- **Job:** hold a robot's two charging strips in the windows of its cover and insulate them from each other. They carry 5 A at 24 V class, and a poor contact can get hot.
- **Datum:** the plane of two screw seats inside the cover, and the point midway between them. The seats are 58 apart, level, for 3.5 mm screws.
- **Cover:** its outer skin lies 11 in front of the datum plane and is 3 thick. Two round-ended windows, 41 × 15, are centred 15 above and 15 below the midpoint.
- **Strips:** brass, 31 long, 6.3 wide, 0.8 thick, with a leg bent back at each end to an inside radius of 0.8. A barb on each leg is bent over 2.8 behind the strip's underside. Spade plugs go on the legs from behind.
- The strips must end up just under the cover's skin.
- **Quantity:** 2,000 a year.

A hot contact rules out ordinary plastics, so the carrier is moulded in flame-retardant glass-filled nylon, PA6-GF30 V0.

It is a 70 × 52 flange, 2 thick, with two hollow pads. The pads rise 9.5 from the seats. With 0.8 of brass on top, the strips lie 0.7 under the skin, where the dock's contacts reach them and passing luggage mostly doesn't. Each pad is 40.7 × 14.7 at its foot with 1° of draft, which leaves about 0.3 mm round it where it enters the window.

The pad's walls are 2 mm, but its crown is 2.8, because that is the grip of the barbs: bent over behind it, they hold the strip without a screw. Slots of 1.2 × 6.6 pass the legs. Each slot's edge toward the middle of the pad has a 1 mm chamfer on the pad's front face. That edge is only 0.2 from the leg, and a sharp one would foul the 0.8 radius inside the bend: the strip would stop about 0.27 high, and its barbs would stay in the slots instead of reaching behind the crown. The hollow behind leaves room for the spade plugs. Two 3.9 mm holes take the screws.

CAD program (CadQuery, mm):

```python
"""Contact carrier."""

import cadquery as cq

HALF_D = 245
FACE = -HALF_D
SIDES = (-1, 1)
TAPPING_CLEAR = 3.9
CONTACT_ZS, CONTACT_WINDOW, CARRIER_BOSS_X, CARRIER_Y = (110, 140), (41, 15), 29, -234

CONTACT_T, CONTACT_W, CONTACT_L = 0.8, 6.3, 31
CARRIER_T, CARRIER_RISE, CARRIER_CROWN = 2, CARRIER_Y - FACE - 1.5, 2.8
SLOT_CHAMFER = 1  # on the slots' inner edges; clears the 0.8 radius inside the strip's bends
CARRIER_PADS = [(0, s * (CONTACT_ZS[1] - CONTACT_ZS[0]) / 2) for s in SIDES]


def carrier_pad(inset, at):
    return (
        cq.Workplane("XY", origin=(*at, -CARRIER_T))
        .slot2D(CONTACT_WINDOW[0] - 0.3 - 2 * inset, CONTACT_WINDOW[1] - 0.3 - 2 * inset)
        .extrude(CARRIER_RISE + CARRIER_T - CARRIER_CROWN * inset / CARRIER_T, taper=1)
    )


carrier = (
    cq.Workplane("XY")
    .rect(2 * CARRIER_BOSS_X + 12, 52)
    .extrude(-CARRIER_T)
    .edges("|Z")
    .fillet(5)
)
for at in CARRIER_PADS:
    carrier = carrier.union(carrier_pad(0, at)).cut(carrier_pad(CARRIER_T, at))

slots = (
    cq.Workplane("XY", origin=(0, 0, CARRIER_RISE))
    .pushPoints([(s * (CONTACT_L - CONTACT_T) / 2, 0) for s in SIDES])
    .rect(CONTACT_T + 0.4, CONTACT_W + 0.3)
    .extrude(-2 * CARRIER_T)
)
# A square bar on edge, centred on each slot's inner edge, cuts its chamfer
bars = (
    cq.Workplane("XZ")
    .pushPoints([(s * (CONTACT_L / 2 - CONTACT_T - 0.2), CARRIER_RISE) for s in SIDES])
    .polygon(4, 2 * SLOT_CHAMFER)
    .extrude((CONTACT_W + 0.3) / 2, both=True)
)
for x, y in CARRIER_PADS:
    carrier = carrier.cut(slots.translate((x, y, 0))).cut(bars.translate((x, y, 0)))

screw_holes = (
    cq.Workplane("XY")
    .pushPoints([(s * CARRIER_BOSS_X, 0) for s in SIDES])
    .circle(TAPPING_CLEAR / 2)
    .extrude(-CARRIER_T)
)

result = carrier.cut(screw_holes)
```
